This part carries a propeller's brush block on an engine's nose, on two 3/8 inch studs 63.5 mm apart, each on a flat 22 mm pad in open space. The block's packed back face is upright, 52 mm from the stud line and turned away from it, and comes no nearer the pads than 17 mm; its two No. 8 screws, 33 mm apart, must slide separately from 50.5 to 56.5 mm above the pads, then clamp under 9.5 mm washers. Gauge pins of up to 2.4 mm pass up from the pad side at 27.7, 35.2 and 42.7 mm from the stud line, within 1 mm of the centre line. A mechanic may lean on the block with 200 N, away from the studs, at a height of 50 mm. It works in rain and vibration, should weigh under 130 g, and 300 are needed a year.

The pads and the block's back face stand at right angles, so this is an angle: a foot with two ears and an upright, 86 mm wide. I press it from 4 mm 6061, annealed for forming and finished as T4. It weighs about 108 g; steel that thick would weigh over 300 g.

The lean is worst at the ears, 22.5 mm wide beside the stud holes and 3.8 mm thick after spot-facing: 200 × 48 / (2 × 22.5 × 3.8² / 6) = 89 MPa, against a yield of at least 95 MPa for sheet solution treated after forming, to be proof-loaded.

The bend has a 5 mm inside radius, so the plate forms without cracking. Two darts brace it and stop at 15.5 mm height, below the block. Beads stiffen foot and upright.

Slots 10.2 mm long give the 4.17 mm adjusting screws 6 mm of travel. One 4.5 × 19 mm slot in the foot passes all three gauge pins. Anodising keeps off the weather.

The part in CadQuery (millimetres):

```python
"""Bracket. The foot rests on the pads at z = 0; the upright's front face, which takes the block, is y = 0, and the stud line y = -52."""

import math
import cadquery as cq

PLATE = 4
BEND_R = 5  # a quarter over the thickness
BRACKET_W, BRACKET_H = 86, 66
SHOULDER_H, SHOULDER_ANGLE = 61.5, 15
STUD_PITCH, STUD_Y, STUD_HOLE = 63.5, -52, 10.5  # for two 3/8 inch engine studs
EAR_R = (BRACKET_W - STUD_PITCH) / 2
SPOT_D, SPOT_DEPTH = 17, 0.2  # seats a 3/8 inch washer anywhere in the stud's play
CUTBACK_Y, CUTBACK_R = -46.5, 2
RIB_X, RIB_Y, RIB_R, RIB_H = (-31, -11, 11, 31), (-29, -13.5), 7, 2.2
GROOVE_X, GROOVE_Z, GROOVE_R, GROOVE_H = (-32, 0, 32), 13.5, 1.8, 1.3
DART_X, DART_LEG, DART_FLANK = (-22, 22), 11, 20
DART_R = 7  # crests as round as the ribs, so that the darts keep the plate's thickness over a root of R3
BLEND, RIM_R = 1.2, 0.3  # the cut edges are rounded in the tumbler
ACCESS_W, ACCESS_L = 4.5, 19  # passes gauge pins up to 2.4 at all three places, up to 1 off the centre line
FOOT_HOLE, FOOT_HOLE_AT = 4.5, (21.5, -21)
SET_DOWN, SET_UP = 1, 5  # travel in the adjusting slots
BLOCK_D = 32
BLOCK_Z = 18
MOUNT_X, MOUNT_Z, MOUNT_HOLE = 16.5, 33.5, 4.5
SHIM_T = 0.8
SCREW_D = 4.17
TOP_X = BRACKET_W / 2 - (BRACKET_H - SHOULDER_H) / math.tan(math.radians(SHOULDER_ANGLE))
BLOCK_Y = -SHIM_T - BLOCK_D / 2
SCREW_Z = BLOCK_Z + MOUNT_Z
ADJUST_Z, ADJUST_L = SCREW_Z + (SET_UP - SET_DOWN) / 2, SET_UP + SET_DOWN + SCREW_D


def tan(degrees):
    return math.tan(math.radians(degrees))


def bead(radius, start, end, hidden):
    """A round bar with ball ends; its seam lies on the hidden side."""
    way = cq.Vector(*end) - cq.Vector(*start)
    length, diagonal = way.Length, radius * math.sqrt(0.5)
    return (
        cq.Workplane(cq.Plane(start, way, way.cross(cq.Vector(*hidden))))
        .moveTo(-radius, 0)
        .threePointArc((-diagonal, diagonal), (0, radius))
        .lineTo(length, radius)
        .threePointArc((length + diagonal, diagonal), (length + radius, 0))
        .close()
        .revolve(360, (0, 0), (1, 0))
    )


def dart(depth):
    """A V ridge at 45 degrees across the bend, at a depth below its front face."""
    crest_r, flank = DART_R - depth, math.radians(DART_FLANK)
    apex = crest_r / math.sin(flank) - DART_R
    half = (DART_LEG + apex) * tan(DART_FLANK)
    crest_x, crest_y = crest_r * math.cos(flank), crest_r * math.sin(flank) - DART_R
    return (
        cq.Workplane(cq.Plane((0, -DART_LEG / 2, PLATE + DART_LEG / 2), (1, 0, 0), (0, -1, -1)))
        .moveTo(-half, -DART_LEG)
        .lineTo(-crest_x, crest_y)
        .threePointArc((0, -depth), (crest_x, crest_y))
        .lineTo(half, -DART_LEG)
        .close()
        .extrude(DART_LEG, both=True)
    )


def bracket_form(depth):
    """All that lies under and behind the pressed sheet, from a depth below its front face. The front face is blended."""
    floor, far, back = PLATE - depth, BRACKET_H + 10, 20
    rib_z, groove_y = PLATE + RIB_H - RIB_R, GROOVE_H - GROOVE_R
    bend = (
        cq.Workplane("YZ")
        .moveTo(-far, -back)
        .lineTo(back, -back)
        .lineTo(back, far)
        .lineTo(depth, far)
        .lineTo(depth, PLATE + BEND_R)
        .tangentArcPoint((-BEND_R, floor), relative=False)
        .lineTo(-far, floor)
        .close()
        .extrude(BRACKET_W / 2 + 10, both=True)
    )
    form = bend
    for x in RIB_X:
        form = form.union(bead(RIB_R - depth, (x, RIB_Y[0], rib_z), (x, RIB_Y[1], rib_z), (0, 0, -1)))
    for x in DART_X:
        form = form.union(dart(depth).translate((x, 0, 0)))
    if not depth:

        def at_foot(edge):
            """Whether a rib or dart meets the bent face along this edge."""
            middle = edge.positionAt(0.5)
            return abs(middle.x) < BRACKET_W / 2 and bend.val().distance(cq.Vertex.makeVertex(*middle.toTuple())) < 0.01

        form = form.edges("not |X").filter(at_foot).fillet(BLEND)
    for x in GROOVE_X:
        form = form.cut(bead(GROOVE_R + depth, (x, groove_y, GROOVE_Z), (x, groove_y, far + back), (0, -1, 0)))
    return form


cutback_x = STUD_PITCH / 2 - EAR_R
bracket = (
    cq.Workplane("XY")
    .moveTo(-BRACKET_W / 2, 2 * PLATE)
    .lineTo(-BRACKET_W / 2, STUD_Y)
    .threePointArc((-STUD_PITCH / 2, STUD_Y - EAR_R), (-cutback_x, STUD_Y))
    .lineTo(-cutback_x, CUTBACK_Y - CUTBACK_R)
    .tangentArcPoint((CUTBACK_R, CUTBACK_R))
    .lineTo(cutback_x - CUTBACK_R, CUTBACK_Y)
    .tangentArcPoint((CUTBACK_R, -CUTBACK_R))
    .lineTo(cutback_x, STUD_Y)
    .threePointArc((STUD_PITCH / 2, STUD_Y - EAR_R), (BRACKET_W / 2, STUD_Y))
    .lineTo(BRACKET_W / 2, 2 * PLATE)
    .close()
    .extrude(BRACKET_H)
)
side = [(BRACKET_W / 2, 0), (BRACKET_W / 2, SHOULDER_H), (TOP_X, BRACKET_H)]
bracket = bracket.intersect(
    cq.Workplane("XZ").polyline(side + [(-x, z) for x, z in side[::-1]]).close().extrude(BRACKET_W, both=True)
)
bracket = bracket.intersect(bracket_form(0)).cut(bracket_form(PLATE))
bracket = bracket.edges(
    cq.selectors.NearestToPointSelector((0, CUTBACK_Y, 0))
    + cq.selectors.NearestToPointSelector((0, CUTBACK_Y, PLATE))
).fillet(RIM_R)  # runs on round the ears and up both sides
bracket = (
    bracket.copyWorkplane(cq.Workplane("XY", origin=(0, STUD_Y, PLATE)))
    .rarray(STUD_PITCH, 1, 2, 1)
    .cboreHole(STUD_HOLE, SPOT_D, SPOT_DEPTH)
)
bracket = bracket.cut(
    cq.Workplane("XY").center(0, BLOCK_Y).slot2D(ACCESS_L, ACCESS_W, 90).extrude(2 * PLATE)
).cut(
    cq.Workplane("XY").center(*FOOT_HOLE_AT).circle(FOOT_HOLE / 2).extrude(2 * PLATE)
)
bracket = bracket.cut(  # adjusting slots
    cq.Workplane("XZ")
    .pushPoints([(-MOUNT_X, ADJUST_Z), (MOUNT_X, ADJUST_Z)])
    .slot2D(ADJUST_L, MOUNT_HOLE, 90)
    .extrude(-2 * PLATE)
)

result = bracket
```
